We need the worm for a steering gearbox, four a year. The bought bronze wheel has 50 teeth of module 0.8, throated for a single-start, right-hand worm of 12 mm pitch diameter with 20 degree flanks. It sits at x 0, measured along the worm's axis from the middle of the box.

At the far end a flanged bearing, 5 x 16 x 5 mm, lies from x 24.1 to 29.1 and takes thrust both ways. Its inner ring is 8.5 mm across. At the motor's end a bearing of 8 x 14 x 4 mm lies from x -26.8 to -22.8. The worm goes in through that bearing's 14 mm seat.

The motor's shaft is 4 mm with a 0.5 mm flat. It reaches in from x -27.5, where the motor's pilot ends, to -21.5. It must carry no thrust.

The wheel may see 6 N m. The steering has to stay put with the current off. Greased and closed.

At the wheel's 20 mm pitch radius, 6 N m pushes the worm along its axis with 300 N. That has to end in the far bearing and never in the motor.

So the far end has a 5 mm journal with a 7.5 mm shoulder, which touches only the inner ring. An M3 thread in its end takes a screw and washer that hold the ring from the other side. The motor's end runs in the 8 mm bearing. It has a broached socket, 6 mm deep with a flat, in which the motor's shaft can slide: torque passes, thrust doesn't. The pilot hole goes 10 mm deeper to take the broach's chips.

The thread is 18 mm long and 13.6 mm over its tips, so it passes the 14 mm seat. Its lead of 2.52 mm on 12 mm is a rise of 3.8 degrees. That is less than the friction angle of greased steel on bronze, so the wheel can't drive it back.

Journal and thread are turned in one chucking, to run true. The 420 stainless is bought quenched and tempered, and is harder than the bronze.

CAD program (CadQuery, mm):

```python
"""Steering worm. Its z is the brief's x, from the middle of the box toward the far bearing."""

import math
import cadquery as cq

BREAK = 0.3  # lead-in chamfers
PITCHES = {2: 0.4, 2.5: 0.45, 3: 0.5, 4: 0.7}
PILOT_L = 4.5
FLAT_DEPTH = 0.5
STEER_SHAFT = 4
SHAFT_L = {STEER_SHAFT: 10.5}  # from the face
CHIP_ROOM = 10
BOX_X = 29
MODULE, WORM_D, WORM_HALF = 0.8, 12, 9  # the worm rises by less than 5 degrees, so the drive holds without current
MOUNT_T, NIP = 3.04, 0.1  # a thrust bearing stands so far proud of its seat, so that the screws clamp it
STEER_THRUST = (5, 16, 5)
STEER_STEADY = (8, 14, 4)
POINT = 0.3  # a drill's point, in diameters


def turned(*points):
    """A turned piece or a round cutter, from its half section as (diameter, z)."""
    return (
        cq.Workplane("XZ")
        .polyline([(d / 2, z) for d, z in points])
        .close()
        .revolve(360, (0, 0, 0), (0, 1, 0))
    )


def tapped_hole(d, depth, z):
    """A tapped hole from z downward."""
    core, bottom = d - PITCHES[d], z - depth - 3 * PITCHES[d]
    return turned((0, z), (d, z), (d, z - depth), (core, z - depth), (core, bottom), (0, bottom - POINT * core))


def shaft_socket(d, z, depth):
    """A broached hole for a motor's flatted shaft, from z upward, with room for the chips beyond it."""
    drill, mouth = d - 2 * FLAT_DEPTH, d + 2 * BREAK
    bottom = z + depth + CHIP_ROOM
    drilled = turned((0, z), (mouth, z), (drill, z + (mouth - drill) / 2), (drill, bottom), (0, bottom + POINT * drill))
    # a round with a flat toward +x
    r = (d + 0.02) / 2
    flat = r - FLAT_DEPTH
    y = math.sqrt(r**2 - flat**2)
    broached = (
        cq.Workplane("XY", origin=(0, 0, z))
        .moveTo(flat, y)
        .threePointArc((-r, 0), (flat, -y))
        .close()
        .extrude(depth)
    )
    return drilled.union(broached)


FLANK = math.tan(math.radians(20))

lead = round(math.pi * MODULE / math.cos(math.asin(MODULE / WORM_D)), 3)
tip = WORM_D + 2 * MODULE
root = WORM_D - 2.5 * MODULE
gap = lead / 2 - 2.5 * MODULE * FLANK  # the groove's width at its root


def cut_worm(piece):
    """A single-start, right-hand thread along z."""
    wide = gap / 2 + (tip / 2 + 0.1 - root / 2) * FLANK
    turn = (
        cq.Workplane("XZ")
        .polyline([(root / 2, -gap / 2), (tip / 2 + 0.1, -wide), (tip / 2 + 0.1, wide), (root / 2, gap / 2)])
        .close()
        .sweep(cq.Wire.makeHelix(lead, lead, WORM_D / 2), isFrenet=True)
    )
    for k in range(-4, 4):
        piece = piece.cut(turn.translate((0, 0, k * lead)))
    return piece


SOCKET_L = {d: length - PILOT_L for d, length in SHAFT_L.items()}  # a worm slides on its motor's shaft, which gives it torque and nothing else
STEER_WORM_END = -BOX_X - MOUNT_T + PILOT_L + 0.7

half, end = WORM_HALF, BOX_X - NIP
steady, journal, thrust = STEER_WORM_END + STEER_STEADY[2] + 0.5, BOX_X + NIP - STEER_THRUST[2], STEER_THRUST[0]
steady_d = STEER_STEADY[0] - 0.01

worm = turned(
    (0, STEER_WORM_END), (steady_d - 2 * BREAK, STEER_WORM_END), (steady_d, STEER_WORM_END + BREAK), (steady_d, steady),
    (9.6, steady), (9.6, -half - 7), (9, -half - 7), (9, -half), (tip, -half), (tip, half), (9, half),
    (9, journal - 3), (7.5, journal - 3), (7.5, journal), (thrust, journal),
    (thrust, end - BREAK), (thrust - 2 * BREAK, end), (0, end),
)
worm = worm.cut(tapped_hole(3, 7, end))
worm = worm.cut(shaft_socket(STEER_SHAFT, STEER_WORM_END, SOCKET_L[STEER_SHAFT]))
worm = cut_worm(worm)

result = worm
```
